Design the rotor of a reversible six-vane air motor that drives the hammer of an impact wrench at up to about 5,000 rpm.

Datum: the front end of the shaft, z rearward.

- Hammer cam: internal spline of 33 involute teeth, module 0.7, pressure angle 20°, for a 24.5 mm shaft, engaged from z = 0 to 12.
- Front bearing: 25 mm bore, z = 25 to 34. It is fitted over the spline.
- Motor end plates: inner faces at z = 37 and 92.
- Rear bearing: 20 mm bore, z = 95 to 107. It locates the rotor endways.
- Cylinder: 73 mm bore, 6.4 mm off the rotor's axis; the rotor must almost touch it on the near side.
- Vanes: 4 mm thick, 54.8 mm long, 22.3 mm high in the middle and 12.5 mm at the ends.
- Shock through the spline: up to 620 Nm on a seized nut.
- Oily air at up to 8.3 bar; 3,000 rotors a year.

The shaft is stopped dead at every blow, so shock sets the shape more than motor torque does. I use 42CrMo4, turned from bar, hobbed, slit, hardened through and ground.

The neck behind the spline is the thinnest part of the shaft that carries this torque. It is 21.1 mm thick, just under the tooth roots, so that the hob can run out: 16 x 620 / (π x 0.0211³) = 336 MPa. Both its ends have 1.5 mm radii.

The body is 60 mm across, which leaves 0.1 mm to the bore on the near side, and 54.9 mm long for 0.05 mm of play at each end. Six slots, 4.2 mm wide, reach down to 7.3 mm from the axis in the middle. Their floors rise on a 40 mm radius to about 17 mm at the end faces. That matches the vanes' backs and keeps the slots clear of the 27 mm shoulder, where the shock enters the body. A circlip groove holds the rear bearing.

CAD program (FreeCAD, mm):

```python
"""Rotor."""

import FreeCAD as App
import Part
from FreeCAD import Vector
from math import acos, cos, degrees, pi, radians, sin, tan

X_ROTOR = 107
X_MOTOR = 144
DRIVE_TEETH, DRIVE_MODULE, DRIVE_L = 33, 0.7, 12
DRIVE_R = DRIVE_MODULE * (DRIVE_TEETH / 2 + 1)
MOTOR_L = 55
ROTOR_R = 30
SIDE_PLAY = 0.05
VANES = 6
SLOT_W, SLOT_FLOOR, SLOT_FLAT, SAW_R = 4.2, 7.3, 3, 40  # the floor rises at both ends, well clear of the shoulders, where the blows stop the rotor
BEARING_BORE_R = 10
BEARING_W = 12
SHAFT_R = BEARING_BORE_R + 0.004
SHOULDER_R = 12
WEB = 3
FRONT_BORE_R = 12.5
FRONT_BEARING_W = 9
FRONT_SHAFT_R, FRONT_SHOULDER_R = FRONT_BORE_R + 0.004, 13.5
SHAFT_CLIP = (9.5, 2.6, 4, 1.2)
BODY_AT = X_MOTOR - X_ROTOR
BODY_END, NECK_R, NECK_FILLET = BODY_AT + MOTOR_L, DRIVE_R - 2.4 * DRIVE_MODULE, 1.5


def polar(r, angle):
    return r * cos(radians(angle)), r * sin(radians(angle))


def clip_groove(clip, z):
    """The groove that holds a circlip against a bearing's end at z."""
    return clip[0], z - 0.1, clip[-1] + 0.1


def half_gap(r, teeth, module):
    """Half the angle of the gap between involute teeth of 20 degrees, at radius r."""
    involute = lambda angle: tan(angle) - angle
    return degrees(pi / 2 / teeth - involute(radians(20)) + involute(acos(min(module * teeth / 2 * cos(radians(20)) / r, 1))))


def tangent_arc(start, tangent, end):
    """An arc from start to end that leaves start along a unit tangent."""
    chord = end - start
    toward_middle = tangent + chord * (1 / chord.Length)
    middle = start + toward_middle * (chord.Length / toward_middle.Length**2)
    return Part.Arc(start, middle, end).toShape()


def tooth_gap(teeth, module, root_r, tip_r, root_fillet, length):
    """One gap of a spline, about +X."""
    foot_r = root_r + root_fillet
    flank = [Vector(*polar(r, half_gap(r, teeth, module)), 0) for r in (foot_r, (foot_r + tip_r) / 2, tip_r + 0.2)]
    side = Part.Arc(flank[2], flank[1], flank[0]).toShape()
    half = [
        Part.makeLine(Vector(tip_r + 1, 0, 0), Vector(tip_r + 1, flank[2].y, 0)),
        Part.makeLine(Vector(tip_r + 1, flank[2].y, 0), flank[2]),
        side,
        tangent_arc(flank[0], side.tangentAt(side.LastParameter), Vector(root_r, 0, 0)),
    ]
    other_half = [edge.mirror(Vector(0, 0, 0), Vector(0, 1, 0)) for edge in half]
    outline = Part.Wire(Part.sortEdges(half + other_half)[0])
    return Part.Face(outline).extrude(Vector(0, 0, length))


def around(tool, count):
    """Copies of a tool, evenly spaced about Z."""
    return [tool.rotated(Vector(0, 0, 0), Vector(0, 0, 1), 360 * i / count) for i in range(count)]


neck_start = Vector(NECK_R + NECK_FILLET, 0, DRIVE_L)
neck_low = Vector(NECK_R, 0, DRIVE_L + NECK_FILLET)
neck_high = Vector(NECK_R, 0, BODY_AT - WEB - FRONT_BEARING_W - NECK_FILLET)
neck_end = Vector(NECK_R + NECK_FILLET, 0, BODY_AT - WEB - FRONT_BEARING_W)

drive_outline = Part.makePolygon([
    Vector(0, 0, 0),
    Vector(DRIVE_R - 0.6, 0, 0),
    Vector(DRIVE_R, 0, 0.6),
    Vector(DRIVE_R, 0, DRIVE_L),
    neck_start,
])
body_outline = Part.makePolygon([
    neck_end,
    Vector(FRONT_SHAFT_R, 0, BODY_AT - WEB - FRONT_BEARING_W),
    Vector(FRONT_SHAFT_R, 0, BODY_AT - WEB),
    Vector(FRONT_SHOULDER_R, 0, BODY_AT - WEB),
    Vector(FRONT_SHOULDER_R, 0, BODY_AT + SIDE_PLAY),
    Vector(ROTOR_R, 0, BODY_AT + SIDE_PLAY),
    Vector(ROTOR_R, 0, BODY_END - SIDE_PLAY),
    Vector(SHOULDER_R, 0, BODY_END - SIDE_PLAY),
    Vector(SHOULDER_R, 0, BODY_END + WEB),
    Vector(SHAFT_R, 0, BODY_END + WEB),
    Vector(SHAFT_R, 0, BODY_END + WEB + BEARING_W + 3),
    Vector(SHAFT_R - 0.6, 0, BODY_END + WEB + BEARING_W + 3.6),
    Vector(0, 0, BODY_END + WEB + BEARING_W + 3.6),
    Vector(0, 0, 0),
])
profile = Part.Wire(
    drive_outline.Edges
    + [
        tangent_arc(neck_start, Vector(-1, 0, 0), neck_low),
        Part.makeLine(neck_low, neck_high),
        tangent_arc(neck_high, Vector(0, 0, 1), neck_end),
    ]
    + body_outline.Edges
)
rotor = Part.Face(profile).revolve(Vector(0, 0, 0), Vector(0, 0, 1), 360)

gap = tooth_gap(DRIVE_TEETH, DRIVE_MODULE, DRIVE_R - 2.25 * DRIVE_MODULE, DRIVE_R, 0.6 * DRIVE_MODULE, DRIVE_L + NECK_FILLET)

slot_x, slot_y = SLOT_FLOOR + SAW_R, -SLOT_W / 2
slot_low = BODY_AT + MOTOR_L / 2 - SLOT_FLAT / 2
slot_high = slot_low + SLOT_FLAT
floor_low, floor_high = Vector(SLOT_FLOOR, slot_y, slot_low), Vector(SLOT_FLOOR, slot_y, slot_high)
outer_low, outer_high = Vector(slot_x + SAW_R, slot_y, slot_low), Vector(slot_x + SAW_R, slot_y, slot_high)
slot_outline = Part.Wire([
    Part.makeLine(floor_low, floor_high),
    Part.Arc(floor_high, Vector(slot_x, slot_y, slot_high + SAW_R), outer_high).toShape(),
    Part.makeLine(outer_high, outer_low),
    Part.Arc(outer_low, Vector(slot_x, slot_y, slot_low - SAW_R), floor_low).toShape(),
])
slot = Part.Face(slot_outline).extrude(Vector(0, SLOT_W, 0))

groove_r, groove_z, groove_w = clip_groove(SHAFT_CLIP, BODY_END + WEB + BEARING_W)
groove = Part.makeCylinder(SHOULDER_R, groove_w, Vector(0, 0, groove_z)).cut(
    Part.makeCylinder(groove_r, groove_w, Vector(0, 0, groove_z))
)

result = rotor.cut(around(gap, DRIVE_TEETH)).cut(around(slot, VANES)).cut(groove)
Part.show(result)
```
